We need a cover over the angle sensor at a servo motor's rear, IP67, at about 100 °C. Sizes in mm run rearward from the bracket's face; (x, z) are right and up, seen from the output end. The bracket is 40 square and takes two M2 cap screws at ±(10.6, 16.6); a 1 mm gasket between is squeezed to 0.8. Clear a register 35.7 across and 1.8 high, which follows the cover's opening 0.15 inside it and is notched from x 3.85 to 6.15 at the bottom; a 30.6 ring to 9.8; wires to 13.9; and two M3 heads, 5.5×3, at ±(16.5, 14.5). A socket, 21×12.4, sits on top, centred x −9.5, 10.3 back, with two M1.6 screws 16.4 apart, four plug screws at 15.6×8.2 and seven wires going down, whose 8×5×2.2 plug must pass first. Below it a 3 mm hex key must reach a mounting screw at (−16.3, 16.3), whose head is 42 in front of the bracket's face, leaning 2° at most; a second one, at (16.3, −16.3), must be reached straight. Stay within 23 back and 28 above the axis. 20,000 a year.

Wire passage, socket seat and tool clearance in one small part call for moulding. PBT with 30 % glass suits 100 °C. The mould opens along the shaft, with 0.6° draft outside and 1° inside; a slide forms the pedestal's holes from above.

Walls round the sensor are about 2 mm. The outer walls above the upper side window and back pocket, and below the lower ones, are only 1.1 to 1.3 mm, but lie outside the seal. The pedestal lifts the socket to 23.1 mm above the axis, so that a scoop beneath it can pass the hex key. Six holes of 2.6 mm take brass inserts for the M1.6 screws. They leave only 0.8 to 0.9 mm of wall, where a screw cutting its own thread could split the plastic.

Collars 0.8 mm high round the two cover screws bear on the bracket, so the screws cannot crush the gasket. A rib in the opening enters the register's notch and lets the cover on one way only. Side windows clear the M3 heads, and pockets in the back sink the cover screws and core out the thick corners.

The model, in CadQuery:

```python
"""Encoder cover. X points right and Z up; Y runs rearward along the shaft, and the bracket's face is at Y = 51.2."""

from math import cos, radians, tan
import cadquery as cq

SIDE = 40
HALF = SIDE / 2
CORNER_R = 1
BRACKET_END = 51.2
COVER_START = 52
BODY_END = 67.7
RELIEF_FLANK = 25
RELIEF_ROOT_R = 4
RELIEF_EDGE_R = 1.5
RELIEF_REAR = 12.3
COVER_WALL = 2
COVER_DRAFT = 0.6
CAVITY_DRAFT = 1
COVER_END_R = 2
WINDOW_IN, WINDOW_FROM, WINDOW_TO, WINDOW_END, WINDOW_R, WINDOW_END_R = 13.2, 11.5, 18.7, 57.2, 2.5, 0.7
COVER_SCREWS = [(10.6, 16.6), (-10.6, -16.6)]
COVER_SCREW_SEAT = 60.4
COVER_HOLE = 2.2
COVER_COLLAR_D = 3.9
CAVITY_CORNER = [(HALF - COVER_WALL, 9.6), (13, 9.6), (6.7, 14.9), (6.7, HALF - COVER_WALL)]
COVER_KEY = (4, 6, 1.4)  # x from, x to, height: a rib in the cover and a notch in the register let it on one way only
REAR_POCKET = [(18.2, 11.4), (18.2, 18.7), (8.3, 18.7), (8.3, 15.7), (13.5, 11.4)]
PEDESTAL_TOP, PEDESTAL_FOOT = 23.1, 10
CHANNEL = [(-21, 13.2), (-15.8, 13.9), (-15.8, 18.2), (-21, 18.8)]  # scoop under the pedestal: a hex key reaches the upper mounting screw at 2 degrees
CHANNEL_R = 2
HARNESS_WAY = (8.4, 5.6, 1)
SIGNAL_BASE = (21, 12.4)
SIGNAL_BASE_R = 2
SIGNAL_AT = (SIGNAL_BASE[0] / 2 - HALF, BODY_END - SIGNAL_BASE[1] / 2)
SIGNAL_SCREW_PITCH = 16.4
SIGNAL_PLUG_HOLES = (15.6, 8.2)
PLUG_INSERT_D = 2.6
PLUG_INSERT_HOLE_L = 3.5


def slope(angle):
    return tan(radians(angle))


def across(y):
    """The plane square to the shaft at y, seen from the shaft's end."""
    return cq.Workplane("XZ", origin=(0, y, 0))


def directions(corners):
    """Each corner with the directions of the sides that enter and leave it."""
    for before, here, after in zip([corners[-1], *corners], corners, [*corners[1:], corners[0]]):
        p, q, r = (cq.Vector(c[0], c[1], 0) for c in (before, here, after))
        yield here, (q - p).normalized(), (r - q).normalized()


def outline(corners, sketch):
    """A closed outline through (x, y) or (x, y, corner radius)."""
    for i, (corner, a, b) in enumerate(directions(corners)):
        point = cq.Vector(corner[0], corner[1], 0)
        r = corner[2] if len(corner) == 3 else 0
        half_turn = a.getAngle(b) / 2
        start = point - a * (r * tan(half_turn))
        sketch = sketch.lineTo(start.x, start.y) if i else sketch.moveTo(start.x, start.y)
        if r:
            middle = point + (b - a).normalized() * (r / cos(half_turn) - r)
            end = point + b * (r * tan(half_turn))
            sketch = sketch.threePointArc((middle.x, middle.y), (end.x, end.y))
    return sketch.close().val()


def inset(corners, by):
    """The corners of a counter-clockwise outline, with every side moved inward."""
    moved = []
    for here, *sides in directions(corners):
        a, b = (cq.Vector(-side.y, side.x, 0) for side in sides)
        point = cq.Vector(here[0], here[1], 0) + (a + b) * (by / (1 + a.dot(b)))
        moved.append((point.x, point.y, *here[2:]))
    return moved


def opposite(corners):
    return [(-c[0], -c[1], *c[2:]) for c in corners]


def loft(sections):
    return cq.Workplane(obj=cq.Solid.makeLoft(sections))


def drafted(corners, y_from, y_to, angle):
    """A prism along the shaft that narrows from y_from to y_to."""
    return loft([outline(corners, across(y_from)), outline(inset(corners, abs(y_to - y_from) * slope(angle)), across(y_to))])


def relief_corners(edge, edge_r):
    """The vee of the upper left relief."""
    root = HALF - (HALF - edge) / (1 + slope(RELIEF_FLANK))
    return [(-edge, HALF, edge_r), (-root, root, RELIEF_ROOT_R), (-HALF, edge, edge_r)]


def body_corners(edge=RELIEF_REAR, corner_r=CORNER_R, edge_r=RELIEF_EDGE_R):
    half = [(HALF, HALF, corner_r), *relief_corners(edge, edge_r)]
    return half + opposite(half)


def cavity_corners():
    half = [(*c, 1) for c in CAVITY_CORNER] + inset(body_corners(edge_r=1), COVER_WALL)[1:4]
    (x0, x1, height), wall = COVER_KEY, COVER_WALL - HALF
    key = [(x0, wall, 0.5), (x0, wall + height, 0.5), (x1, wall + height, 0.5), (x1, wall, 0.5)]
    return half + opposite(half[:4]) + key + opposite(half[4:])


def window_corners():
    return [(HALF + 1, WINDOW_FROM), (HALF + 1, WINDOW_TO), (WINDOW_IN, WINDOW_TO, WINDOW_R), (WINDOW_IN, WINDOW_FROM, WINDOW_R)]


def pedestal_corners(z):
    """The pedestal's plan at height z: its sides follow the cover's draft, its front the slide's."""
    front = BODY_END - SIGNAL_BASE[1] - (PEDESTAL_TOP - z) * slope(CAVITY_DRAFT)
    left = lambda y: (y - COVER_START) * slope(COVER_DRAFT) - HALF
    right = lambda y: 2 * SIGNAL_AT[0] - left(y)
    return [(x(y), y, SIGNAL_BASE_R) for x, y in ((left, front), (right, front), (right, BODY_END), (left, BODY_END))]


def make_channel():
    corners = [CHANNEL[0], *[(*c, CHANNEL_R) for c in CHANNEL[1:3]], CHANNEL[3]]
    return drafted(corners, BODY_END + 1, COVER_START + 2, COVER_DRAFT)


def make_cover_skin():
    """The cover's outside, solid."""
    pedestal = loft(
        [outline(pedestal_corners(z), cq.Workplane("XY", origin=(0, 0, z))) for z in (PEDESTAL_FOOT, PEDESTAL_TOP)]
    ).cut(make_channel())
    skin = drafted(body_corners(corner_r=0, edge_r=0), COVER_START, BODY_END, COVER_DRAFT)
    skin = skin.faces(">Y").edges().fillet(COVER_END_R)
    for x, z, r in (c for c in body_corners() if HALF in (abs(c[0]), abs(c[1]))):
        skin = skin.edges(cq.selectors.NearestToPointSelector((x, COVER_START + 5, z))).fillet(r)
    return skin.union(pedestal)


def make_cover_room():
    """What the core forms: the room for the encoder and the windows for the bracket's screw heads."""
    room = drafted(cavity_corners(), COVER_START, BODY_END - COVER_WALL, CAVITY_DRAFT)
    room = room.faces(">Y").edges().fillet(0.4)
    for corners in (window_corners(), opposite(window_corners())):
        window = drafted(corners, COVER_START, WINDOW_END, CAVITY_DRAFT)
        window = window.faces(">Y").edges().filter(lambda e: abs(e.Center().x) < HALF).fillet(WINDOW_END_R)
        room = room.union(window)
    return room


def make_pedestal_cores():
    """What the slide forms: the way for the harness, and the seats of the inserts for the socket's and the plug's screws."""
    top = cq.Plane(origin=(*SIGNAL_AT, PEDESTAL_TOP), xDir=(1, 0, 0), normal=(0, 0, -1))
    length, width, corner_r = HARNESS_WAY
    way = cq.Sketch().rect(length, width).vertices().fillet(corner_r)
    return (
        cq.Workplane(top)
        .placeSketch(way)
        .extrude(PEDESTAL_TOP - PEDESTAL_FOOT, taper=CAVITY_DRAFT)
        .union(cq.Workplane(top).rarray(SIGNAL_SCREW_PITCH, 1, 2, 1).circle(PLUG_INSERT_D / 2).extrude(PLUG_INSERT_HOLE_L))
        .union(cq.Workplane(top).rarray(*SIGNAL_PLUG_HOLES, 2, 2).circle(PLUG_INSERT_D / 2).extrude(PLUG_INSERT_HOLE_L))
    )


def make_cover_hole():
    length = COVER_SCREW_SEAT - BRACKET_END
    return cq.Solid.makeCone(COVER_HOLE / 2 + length * slope(COVER_DRAFT), COVER_HOLE / 2, length)


cover = make_cover_skin().cut(make_cover_room()).cut(make_pedestal_cores())

# Pockets core the full corners from behind and sink the screws
pocket = [(*c, 1.2) for c in REAR_POCKET]
for corners in (pocket, opposite(pocket)):
    cover = cover.cut(drafted(corners, BODY_END, COVER_SCREW_SEAT, COVER_DRAFT))

# Collars bear on the bracket and limit the gasket's squeeze
collars = across(COVER_START).pushPoints(COVER_SCREWS).circle(COVER_COLLAR_D / 2).extrude(COVER_START - BRACKET_END)
cover = cover.union(collars)

hole = make_cover_hole()
cover = cover.cut(across(COVER_SCREW_SEAT).pushPoints(COVER_SCREWS).eachpoint(lambda loc: hole.moved(loc), True))

result = cover
```
